Design the top half of a sprung axle case for a toy car. It closes on its lower half at z 0, the plane of the wheel shafts; x runs outward and y sideways from the shafts' middle. Inside lie two motors, 20.1 high, 15.1 wide and 25 long, back to back at x −31 with their faces at y ±28.6. Beyond the faces, gears up to 18.2 across turn on 2 mm pins at x −21.75 and −11, where they are 6.6 long, and on the 3 mm wheel shafts, where they are 7 long and their 5.6 mm hubs reach back to y ±26. Wheels run at y ±58, their couplers starting at ±45.5. Suspension eyes, 3.2 wide with 4.4 bores, rock at (−44.5, ±23.8, 7.2), (−31, ±30, 16) and (−24.9, 0, 16). The lower half has screw threads at (−11, ±18) and through-holes at (−42.6, ±10). Four 1 mm leads leave at the back. Each wheel brings 1.5 N, 0.13 N·m at stall, and falls from 0.85 m. Yearly need: 200,000.

Motors, gears and pivots must keep their places in one light case, so this half is an ABS moulding with walls of about 1.2 mm, parted through the shafts. Everything is laid into half-round seats, with no threading-in.

A partition behind each gear room, about 1 mm thick at the motor and 2.4 at the pins, keeps grease off the motors and carries the gear pins' inner ends. Round each pin one wall is relieved, 4.4 across and 0.4 deep, so that a gear's gate mark can't rub.

Each wheel shaft runs in a 3.2 mm bore, on a rib at y 23.7 to 25.8 and in a tube that reaches to y 45.2. That leaves 12.8 mm of overhang to the wheel's middle and 0.3 mm to the coupler.

The five eyes sit on 4.2 mm posts on lugs 3.2 mm thick; a slide on each side of the tool forms them. Sockets 3.8 across take the lower half's spigots. The lead slot is 0.45 mm high in this half, so the closed case grips the 1 mm leads.

CAD program (CadQuery, mm):

```python
"""Upper axle housing."""

import math
import cadquery as cq

WALL = 1.2
DRAFT, HIDDEN_DRAFT = math.tan(math.radians(1)), math.tan(math.radians(0.7))
CORNER_R, ROOT_R = WALL / 2, WALL / 4  # inside corners between walls; the roots of ribs and bosses
PLAY = 0.2  # running clearance of moulded fits
SCREW_D = 2.3
PILOT_D = 1.8
CLEAR_D = 2.5
RECESS_D = 4.8
BOSS_D = 2 * SCREW_D
PIN_D = 2.0
WHEELBASE = 185
WHEEL_R = 35.5
MOTOR_D, MOTOR_FLATS, MOTOR_L = 20.1, 15.1, 25
MOTOR_CAP = 5
MOTOR_SHAFT_D, MOTOR_SHAFT_L, MOTOR_BOSS_D = 2, 9, 6.1
MODULE = 0.5
PINION_TEETH = 9
DRIVE_TEETH = (28, 34, 35)
GEAR_BOSS = 0.4
GATE_RELIEF_D = 4.4
SHAFT_D = 3
DRIVE_SPANS = [MODULE * (PINION_TEETH + teeth) / 2 for teeth in DRIVE_TEETH]
DRIVE_X = [-sum(DRIVE_SPANS[k:]) for k in range(4)]  # motor, two gear pins, wheel shaft
MOTOR_FACE = 28.6
GEAR_PIN_L = 10
AXLE_HALF, AXLE_TOP = 38.1, 11.4
TUBE_D, TUBE_END = 7, 45.2
BEARING_RIB = (23.7, 25.8)  # from, to
AXLE_SEAT = 2.2
AXLE_SCREWS = [(-11, 18), (-11, -18)]
AXLE_EARS = [(-42.6, 10), (-42.6, -10)]
AXLE_BOSS_TOP = 7.8
WIRE_SLOT = (2.3, 0.45)  # half-width, height in each half: the halves grip the four leads
LINK_OUTER = (48, 42.7)
LINK_Y = 23.8
WISHBONE_APEX = (67.6, 51.5)
STRUT_FOOT = (61.5, 51.5)
STRUT_Y = 30
POST_D, POST_L = 4.2, 4.2
LUG_T = 3.2
FLANGE_SCREW_L = 6
FLANGE_PILOT_D = 1.6


def inset(outline, by):
    """An outline with its edges moved inward, all alike or each by its own amount."""
    count = len(outline)
    by = by if isinstance(by, (list, tuple)) else [by] * count
    edges = list(zip(outline, [*outline[1:], outline[0]]))
    turn = math.copysign(1, sum(a[0] * b[1] - b[0] * a[1] for a, b in edges))
    lines = []
    for (a, b), step in zip(edges, by):
        nx, ny = turn * (a[1] - b[1]) / math.dist(a, b), turn * (b[0] - a[0]) / math.dist(a, b)
        lines.append((nx, ny, nx * a[0] + ny * a[1] + step))
    return [((c * e - b * f) / (a * e - b * d), (a * f - c * d) / (a * e - b * d))
            for (a, b, c), (d, e, f) in zip([lines[-1], *lines[:-1]], lines)]


def closed(rings):
    """The solid bounded by flat facets, each given as a ring of corners."""
    faces = [cq.Face.makeFromWires(cq.Wire.makePolygon([cq.Vector(p) for p in ring], close=True)) for ring in rings]
    return cq.Solid.makeSolid(cq.Shell.makeShell(faces))


def faceted(*rings):
    """A loft with flat facets through rings of corners."""
    facets = [rings[0], rings[-1]]
    for low, high in zip(rings, rings[1:]):
        facets += [[low[k - 1], low[k], high[k], high[k - 1]] for k in range(len(low))]
    return closed(facets)


def pad(outline, *levels):
    """An outline extruded along z with bevels: each level is (z, inset)."""
    return faceted(*[[(x, y, z) for x, y in inset(outline, by)] for z, by in levels])


def wall(outline, root, tip):
    """An outline extruded from root to tip, with draft."""
    return pad(outline, (root, 0), (tip, abs(tip - root) * HIDDEN_DRAFT))


def folds(shape, hollow=True, least=50):
    """The creases of a shape, each with the normals of its two faces."""
    sides = {}
    for face in shape.Faces():
        for edge in face.Edges():
            middle = edge.positionAt(0.5)
            key = tuple(round(v, 5) for v in middle.toTuple())
            sides.setdefault(key, (edge, middle, []))[2].append(face.normalAt(middle))
    found = []
    for edge, middle, normals in sides.values():
        if len(normals) == 2 and math.degrees(normals[0].getAngle(normals[1])) > least:
            one, other = normals
            # a spot above one face and below the other is in the material only at an inside corner
            if shape.isInside(middle + (one - other).normalized() * 0.002) == hollow:
                found.append((edge, one, other))
    return found


def creases(shape, hollow=True, least=50):
    """The edges at which a shape's faces turn by more than so many degrees: its inside corners, or its outside ones."""
    return [edge for edge, _, _ in folds(shape, hollow, least)]


def add_rooted(body, features):
    """Adds ribs or bosses, with a radius at their roots."""
    known = cq.Compound.makeCompound([edge for shape in (body, *features) for edge in shape.Edges()])
    joined = body.fuse(*features).clean()

    def is_root(edge):
        spots = [cq.Vertex.makeVertex(*edge.positionAt(t).toTuple()) for t in (0.25, 0.5, 0.75)]
        return all(spot.distance(known) > 1e-4 for spot in spots)

    return joined.fillet(ROOT_R, [edge for edge in creases(joined) if is_root(edge)])


def cored(room):
    """The room inside a half shell that is open downward, with its corners rounded."""
    return room.fillet(CORNER_R, [edge for edge in creases(room, hollow=False, least=35) if edge.positionAt(0.5).z > 0.1])


def at(solid, spot):
    return solid.translate(cq.Vector(spot[0], spot[1], 0))


def rect(x0, x1, y0, y1):
    return [(x0, y0), (x1, y0), (x1, y1), (x0, y1)]


def block(x0, x1, y0, y1, z0, z1):
    return pad(rect(x0, x1, y0, y1), (z0, 0), (z1, 0))


def turned(*profile):
    """A profile of (radius, z) revolved about z."""
    return cq.Workplane("XZ").polyline(profile).close().revolve(360, (0, 0, 0), (0, 1, 0)).val()


def rod(d, z0, z1):
    return turned((0, z0), (d / 2, z0), (d / 2, z1), (0, z1))


def post(d, root, tip):
    """A boss or core pin, d across at its tip, with draft."""
    return turned((0, root), (d / 2 + abs(tip - root) * HIDDEN_DRAFT, root), (d / 2, tip), (0, tip))


def pilot(mouth, floor, d=PILOT_D):
    """The hole for a tapping screw, with its lead-in."""
    lead = mouth + math.copysign(0.3, floor - mouth)
    taper = abs(floor - mouth) * HIDDEN_DRAFT / 2
    return turned((0, mouth), (d / 2 + 0.3, mouth), (d / 2 + taper, lead), (d / 2 - taper, floor), (0, floor))


def facet_planes(corners):
    """The planes round some corners: the outward normal of each, and a spot on it."""
    spots = [cq.Vector(*corner) for corner in corners]
    planes = []
    for i, a in enumerate(spots):
        for j, b in enumerate(spots[:i]):
            for c in spots[:j]:
                normal = (b - a).cross(c - a)
                if normal.Length < 1e-6:
                    continue
                normal = normal.normalized()
                heights = [(p - a).dot(normal) for p in spots]
                if min(heights) > -1e-6:
                    normal = normal * -1
                elif max(heights) > 1e-6:
                    continue
                if all((normal - known).Length > 1e-5 for known, _ in planes):
                    planes.append((normal, a))
    return planes


def armour(corners, by=0.0):
    """The faceted loft round some corners; with by, every facet is moved inward, which gives the room inside a shell."""
    planes = [(normal, spot - normal * by) for normal, spot in facet_planes(corners)]
    facets = []
    for own, centre in planes:
        plane = cq.Plane(origin=centre, normal=own)
        ring = [plane.toWorldCoords(p) for p in rect(-400, 400, -400, 400)]
        for normal, spot in planes:
            if normal is own:
                continue
            out = [(p - spot).dot(normal) for p in ring]
            kept = []
            for k, p in enumerate(ring):
                if (out[k] > 0) != (out[k - 1] > 0):
                    kept.append(p + (ring[k - 1] - p) * (out[k] / (out[k] - out[k - 1])))
                if out[k] <= 0:
                    kept.append(p)
            ring = kept
        ring = [p for k, p in enumerate(ring) if (p - ring[k - 1]).Length > 1e-6]
        if len(ring) > 2:
            facets.append(ring)
    return closed(facets)


def room_within(corners, thick):
    """The room inside a faceted shell that is open downward, with a radius on each hard edge."""
    room = plain = armour(corners, thick)
    floor = plain.BoundingBox().zmin
    for edge, one, other in folds(plain, hollow=False, least=42):
        if edge.positionAt(0.5).z > floor + 0.1:
            out, run = (one + other).normalized(), (edge.endPoint() - edge.startPoint()).normalized()
            corner = edge.startPoint() - run * 5
            start, middle, end = (corner + (way - out * (1 / out.dot(one))) * CORNER_R for way in (one, out, other))
            outline = cq.Wire.assembleEdges([
                cq.Edge.makeThreePointArc(start, middle, end),
                *cq.Wire.makePolygon([end, end + other, corner + out * 2, start + one, start]).Edges(),
            ])
            tool = cq.Solid.extrudeLinear(outline, [], run * (edge.Length() + 10))
            room = max(room.cut(tool).clean().Solids(), key=lambda solid: solid.Volume())
    return room


def half_shell(*rings):
    """The corners of a moulded half: outlines at their heights above the parting, drafted down past it."""
    high, first = rings[0]
    return [(x, y, -3) for x, y in inset(first, -(high + 3) * DRAFT)] + [(x, y, z) for z, outline in rings for x, y in outline]


def united(solids):
    first, *rest = solids
    return first.fuse(*rest).clean()


def motor_can(z0, z1, grow=0.0):
    """The flatted can of a motor, with its flats across x."""
    flats = cq.Workplane("XY").box(MOTOR_FLATS + 2 * grow, 2 * MOTOR_D, 200)
    return cq.Workplane("XY", origin=(0, 0, z0)).circle(MOTOR_D / 2 + grow).extrude(z1 - z0).intersect(flats).val()


def across(solid, x, z=0):
    """Lays a solid's z along y."""
    return solid.moved(cq.Location(cq.Vector(x, 0, z), cq.Vector(1, 0, 0), -90))


def and_mirrored(solids):
    return solids + [solid.mirror("XZ") for solid in solids]


def pivot_post(root, middle):
    """The post that an eye rocks on, along z."""
    tip = middle + POST_L / 2
    return turned((0, root), (POST_D / 2, root), (POST_D / 2 - 0.03, tip - 0.3), (POST_D / 2 - 0.3, tip), (0, tip))


def pivot_pilot(middle, deep=FLANGE_SCREW_L + 0.5):
    return pilot(middle + POST_L / 2, middle + POST_L / 2 - deep, FLANGE_PILOT_D)


def axle_pivots():
    """Each pivot of the upper housing: x, z, and its eye's y."""
    return [(x - WHEELBASE / 2, z - WHEEL_R, y) for (x, z), y in ((LINK_OUTER, LINK_Y), (STRUT_FOOT, STRUT_Y), (WISHBONE_APEX, 0))]


def axle_corners():
    """Of the motors' housing, one gear box, the beam and its bulge."""
    motor, end = DRIVE_X[0], MOTOR_FACE + 1.3
    motors = half_shell((7.4, rect(motor - 8.85, motor + 8.85, -end, end)), (AXLE_TOP, rect(motor - 5.2, motor + 5.2, 0.1 - end, end - 0.1)))
    gears = half_shell((3, rect(motor - 4.6, 10.8, MOTOR_FACE - 1.2, AXLE_HALF)), (4.6, [(10.7, 27.5), (10.7, AXLE_HALF - 0.05)]),
                       (10.9, [(-22, 27.6), (4.5, 27.6)]), (10.7, [(-21.8, AXLE_HALF - 0.2), (4.7, AXLE_HALF - 0.2)]))
    beam = half_shell((3.5, rect(-26, 6, -30, 30)), (5.5, rect(-25, 4, -29.9, 29.9)))
    bulge = half_shell((5, [(-27, -11), (4, -11), (10, -6), (10, 6), (4, 11), (-27, 11)]), (AXLE_TOP, [(-26.8, -6), (3, -6)]), (AXLE_TOP - 0.2, [(-26.8, 6), (3, 6)]))
    return motors, gears, beam, bulge


def axle_plates():
    motors, gears, beam, bulge = (armour(corners) for corners in axle_corners())
    return united([motors, beam, bulge, *and_mirrored([gears])])


def axle_rooms():
    """A partition on each side parts the motors from the gears, and carries the gear pins."""
    *plain, bulge = axle_corners()
    motors, gears, beam = (armour(corners, WALL) for corners in plain)

    def between(room, start, end, lean):
        slab = pad(rect(-60, 20, start, end), (-1, -lean), (AXLE_TOP, AXLE_TOP * lean))
        return cored(room.intersect(slab).clean().Solids()[0])

    face, back = MOTOR_FACE + 0.15, MOTOR_FACE - WALL
    return [between(motors, -face, face, HIDDEN_DRAFT), between(beam, -back, back, HIDDEN_DRAFT), room_within(bulge, WALL),
            *and_mirrored([between(gears, MOTOR_FACE + WALL, AXLE_HALF - WALL + 0.04, 1.5 * DRAFT)])]


def axle_skin():
    """The upper housing from outside, still solid."""
    skin = axle_plates()
    skin = skin.fillet(CORNER_R, [edge for edge in creases(skin) if edge.Length() > 10])
    bosses = [across(rod(4.6, AXLE_HALF - 1, MOTOR_FACE + GEAR_PIN_L + 0.8), x) for x in DRIVE_X[:3]]
    tube = turned((0, AXLE_HALF - 1), (TUBE_D / 2, AXLE_HALF - 1), (TUBE_D / 2, TUBE_END - 0.8), (TUBE_D / 2 - 0.8, TUBE_END), (0, TUBE_END))
    bosses.append(across(tube.rotate(cq.Vector(0, 0, 0), cq.Vector(0, 0, 1), 90), 0))
    bosses += [wall(rect(x - 0.6, x + 0.6, 7, MOTOR_FACE - 0.5), 4, 7.2) for x in (-17.5, -3)]  # stiffening ribs
    skin = add_rooted(skin, and_mirrored(bosses) + [at(post(RECESS_D + 2.2, 0, AXLE_BOSS_TOP), spot) for spot in AXLE_SCREWS])
    for x, y in AXLE_EARS:
        ear = at(post(BOSS_D, 0, AXLE_BOSS_TOP), (x, y))
        skin = skin.fuse(ear, wall(rect(x, x + 3.5, y - 1.3, y + 1.3), 0, AXLE_BOSS_TOP - 0.3)).clean()
    skin = skin.cut(*[at(post(RECESS_D, AXLE_BOSS_TOP, AXLE_SEAT), spot) for spot in AXLE_SCREWS]).clean()
    for (x, z, y), foot in zip(axle_pivots(), (0, AXLE_TOP - 0.8, AXLE_TOP - 0.8)):
        face = y - POST_L / 2
        lug = [pad(rect(x - 3.4, x + (5.5 if foot == 0 else 3.4), face - LUG_T, face), (foot, [-0.1, 0, -0.1, 0]), (z + 1.2, [0, 0.2, 0, 0.2]), (z + 3.2, [0.05, 2.2, 0.05, 2.2])),
               across(pivot_post(face - 1, y), x, z)]
        hole = [across(pivot_pilot(y), x, z)]
        skin = skin.fuse(*(and_mirrored(lug) if y else lug)).clean()
        skin = skin.cut(*(and_mirrored(hole) if y else hole)).clean()
    return skin


motor, face = DRIVE_X[0], MOTOR_FACE
back = face - MOTOR_L - 0.1
skin = axle_skin()
housing = skin.cut(*axle_rooms(), block(-60, 20, -50, 50, -5, 0)).clean()

stops = [wall(rect(motor + way * 3.4, motor + way * 9, back - 1.2, back + 0.05), 11, 0) for way in (-1, 1)]
ribs = and_mirrored([wall(rect(-6, 6, *BEARING_RIB), 6, 0), stops[0]]) + [at(post(RECESS_D + 2, 6, 0), spot) for spot in AXLE_SCREWS]
ribs.append(wall(rect(motor - 2.5, motor + 2.5, -0.54, 0.54), 11, 4))  # it parts the two motors' terminals
housing = add_rooted(housing, [united(ribs).intersect(skin).clean()])
cradles = and_mirrored([stops[1], *[wall(rect(motor - 9, motor + 8.6, y - 0.6, y + 0.6), 11, 0) for y in (11, 24)]])
housing = housing.fuse(united(cradles).intersect(skin).clean()).clean()

seats = [across(motor_can(back + MOTOR_CAP, face - 2, 0.03), motor), across(rod(MOTOR_BOSS_D + 0.1, face - 1, face + 2), motor)]
seats += [across(rod(MOTOR_SHAFT_D + 0.6, face + 2, face + MOTOR_SHAFT_L + 0.5), motor)]
seats += [across(rod(PIN_D + 0.04, face - 0.25, face + GEAR_PIN_L - 0.15), x) for x in DRIVE_X[1:3]]
seats += [across(rod(GATE_RELIEF_D, y - GEAR_BOSS, y + GEAR_BOSS), x) for x, y in zip(DRIVE_X[1:3], (face + WALL, AXLE_HALF - WALL))]
seats += [across(rod(SHAFT_D + PLAY, BEARING_RIB[0] - 1, TUBE_END), 0), across(rod(6.3, BEARING_RIB[1] + 0.3, face + 2), 0)]
housing = housing.cut(*and_mirrored(seats), block(motor - 10, motor - 7, -WIRE_SLOT[0], WIRE_SLOT[0], 0, WIRE_SLOT[1])).clean()

housing = housing.cut(*[at(rod(3.8, 0, 1), spot) for spot in AXLE_SCREWS]).clean()  # spigots locate the halves
housing = housing.cut(*[at(rod(CLEAR_D, 0, 3), spot) for spot in AXLE_SCREWS]).clean()
housing = housing.cut(*[at(pilot(0, AXLE_BOSS_TOP - 1), spot) for spot in AXLE_EARS]).clean()

result = cq.Workplane(obj=housing)
```
